- Holds two antennas at the tail of a quadcopter.
- Datum: on the deck, midway between two posts; y aft, z up, mm.
- Posts: 5 mm round, 28 high, at x = ±10. They, not this part, must carry the plate on top of them.
- Video socket: 6.35 mm thread, 8 mm hexagon behind the panel, 10 mm washer outside. It points aft and upward, and users tighten antennas on it by hand.
- Receiver antenna: a T with a soft round body of TPE, 3.4 mm across and 34 long, lying crosswise behind the socket; thin whips, 1.1 mm across, leave both ends, and the cable comes from the front. It should come off without tools.
- The rear propeller discs leave 38 mm between them, above z = 20.
- Dust, knocks, -10 to 40 °C; 1,000 a year.

A tilted socket, two upright sleeves and a crosswise clip would need a mould with several slides. At a thousand a year I print it in PA12 powder, which needs no supports.

Two sleeves with a 5.3 mm bore slip over the posts. They are 27.7 mm long, so the plate above bears on the posts. A bridge between them carries the socket, 40° above level, in a 2.5 mm wall. Behind it a hexagonal seat of 8.2 mm takes the twist when an antenna is screwed on.

Two outriggers, 7 mm high, hold the receiver antenna 27 mm behind the posts and 7 mm above the deck, below the propellers. Their 3.2 mm clips squeeze the 3.4 mm body through a 2.7 mm mouth. The soft body gives, not the clips: their jaws are 1.9 mm thick and only some 3 mm long, and a hard body that spread each by 0.35 mm would strain them by about 10%, too much for PA12 to take again and again. The end walls have 1.3 mm slots that pass only the whips, so the body can't slide out sideways.

The model, in build123d:

```python
"""Tail holder. Slips over the tail standoffs; carries the video socket and, in two clips, the receiver's antenna.

The origin is the aircraft's: the brief's datum, on the deck midway between the posts, is at (0, 73, 14.8) here.
"""

from math import cos, radians, sin
from build123d import *

ON_FLOOR = (Align.CENTER, Align.CENTER, Align.MIN)
HANGING = (Align.CENTER, Align.CENTER, Align.MAX)
SIDES = (1, -1)
PLATE_T, ARM_T = 2.5, 8
ARM_PLAY = 0.15  # play of the aircraft's arms between the two plates below; it counts toward the deck's height
POST_H = 28
BUTTON_H = 1.65
Z_BOTTOM = BUTTON_H
Z_ARM = Z_BOTTOM + PLATE_T
ARM_TOP = Z_ARM + ARM_T
Z_MIDDLE = ARM_TOP + ARM_PLAY
Z_DECK = Z_MIDDLE + PLATE_T
TAIL_POST = (10, 73)
LEAD_IN = 0.3
SLEEVE_D, SLEEVE_BORE, SLEEVE_H = 7.4, 5.3, POST_H - 0.3  # the top plate bears on the standoffs, not on these
SMA_AT = (0, 85, 35.5)
SMA_TILT = 40
SMA_HOLE = 6.6
SMA_WALL = 2.5
SMA_POCKET = 10
SMA_KEY = 8.2
SMA_KEY_H = 3
BRIDGE, BRIDGE_Z = [(11, 74.5, 0), (9, 80, 2), (3.5, 88.3, 2)], (28, 42)
BRIDGE_NOTCH, BRIDGE_SLOT = (10, 76), (3.5, 1.5, 79.5)
ANTENNA_Y, ANTENNA_Z, ANTENNA_D, ANTENNA_HALF = 100.3, 22, 3.4, 17
CLIP_BORE, CLIP_MOUTH, CLIP_PLAY, WHIP_SLOT = 3.2, 2.7, 0.1, 1.3  # the clips squeeze the antenna's body, and their end walls pass only the whips
OUTRIGGER_H = 7
OUTRIGGER = [(4, 83.5, 1), (8, 74, 0), (13.6, 74, 0), (17.5, 95.5, 3), (18.3, 97.5, 1), (18.3, 103.7, 0.8), (14.2, 103.7, 0.8),
             (14.2, 96, 1.5), (3.5, 87.8, 1)]
OUTRIGGER_WINDOW = [(8.3, 84.5, 0.5), (11.8, 78, 0.5), (13.8, 91.5, 0.5)]
WHIP = [(ANTENNA_HALF - 0.3, 0), (33, 0), (47, -2.4), (59.5, -6.2)]


def rounded(corners, plane=Plane.XY):
    """A closed outline through corners (x, y, radius)."""
    with BuildSketch(plane) as sketch:
        Polygon(*[c[:2] for c in corners], align=None)
        for x, y, radius in corners:
            if radius:
                fillet(sketch.vertices().sort_by_distance((x, y, 0))[0], radius)
    face = sketch.sketch.face()
    return face if face.normal_at().dot(plane.z_dir) > 0 else -face


def flipped(corners):
    return [(-x, *rest) for x, *rest in reversed(corners)]


def symmetric(half):
    return half + flipped(half)


def pairs(*points):
    return [(side * x, y) for x, y in points for side in SIDES]


def polar(radius, angle):
    return radius * cos(radians(angle)), radius * sin(radians(angle))


SMA_SEAT = Plane(SMA_AT, x_dir=(1, 0, 0), z_dir=(0, *polar(1, SMA_TILT)))

with BuildPart() as part:
    extrude(rounded(symmetric(BRIDGE), Plane.XY.offset(BRIDGE_Z[0])), BRIDGE_Z[1] - BRIDGE_Z[0])
    split(bisect_by=SMA_SEAT, keep=Keep.BOTTOM)
    with Locations((0, BRIDGE_NOTCH[1], BRIDGE_Z[0])):
        Box(BRIDGE_NOTCH[0], SLEEVE_D, POST_H, align=(Align.CENTER, Align.MAX, Align.MIN), mode=Mode.SUBTRACT)
    with BuildSketch(Plane.XY.offset(BRIDGE_Z[1])):
        with Locations((0, BRIDGE_SLOT[2])):
            SlotOverall(*BRIDGE_SLOT[:2])
    extrude(amount=-1.5, mode=Mode.SUBTRACT)
    with Locations(SMA_SEAT):
        Cylinder(SMA_HOLE / 2, SMA_WALL, align=HANGING, mode=Mode.SUBTRACT)
    with BuildSketch(SMA_SEAT.offset(-SMA_WALL)):
        RegularPolygon(SMA_KEY / 2, 6, major_radius=False, rotation=30)
    extrude(amount=-SMA_KEY_H, mode=Mode.SUBTRACT)
    with Locations(SMA_SEAT.offset(-SMA_WALL - SMA_KEY_H)):
        Cylinder(SMA_POCKET / 2, POST_H, align=HANGING, mode=Mode.SUBTRACT)
    floor = Plane.XY.offset(ANTENNA_Z - OUTRIGGER_H / 2)
    extrude(rounded(symmetric(OUTRIGGER), floor), OUTRIGGER_H)
    for window in (OUTRIGGER_WINDOW, flipped(OUTRIGGER_WINDOW)):
        extrude(rounded(window, floor), OUTRIGGER_H, mode=Mode.SUBTRACT)
    with BuildSketch(Plane.YZ):
        with Locations((ANTENNA_Y, ANTENNA_Z)):
            Circle(CLIP_BORE / 2)
            Polygon((0, -CLIP_MOUTH / 2), (1.5, -CLIP_MOUTH / 2), (4, -ANTENNA_D / 2 - 0.4), (4, ANTENNA_D / 2 + 0.4),
                    (1.5, CLIP_MOUTH / 2), (0, CLIP_MOUTH / 2), align=None)
    extrude(amount=ANTENNA_HALF + CLIP_PLAY, both=True, mode=Mode.SUBTRACT)
    with BuildSketch(Plane.YZ):
        with Locations((ANTENNA_Y + ANTENNA_D / 2, ANTENNA_Z)):
            SlotCenterToCenter(ANTENNA_D, WHIP_SLOT)
    extrude(amount=WHIP[1][0], both=True, mode=Mode.SUBTRACT)
    with Locations(*[(x, y, Z_DECK) for x, y in pairs(TAIL_POST)]):
        Cylinder(SLEEVE_D / 2, SLEEVE_H, align=ON_FLOOR)
        Cylinder(SLEEVE_BORE / 2, POST_H, align=ON_FLOOR, mode=Mode.SUBTRACT)
        Cone(SLEEVE_BORE / 2 + LEAD_IN, SLEEVE_BORE / 2, LEAD_IN, align=ON_FLOOR, mode=Mode.SUBTRACT)

result = part.part
```
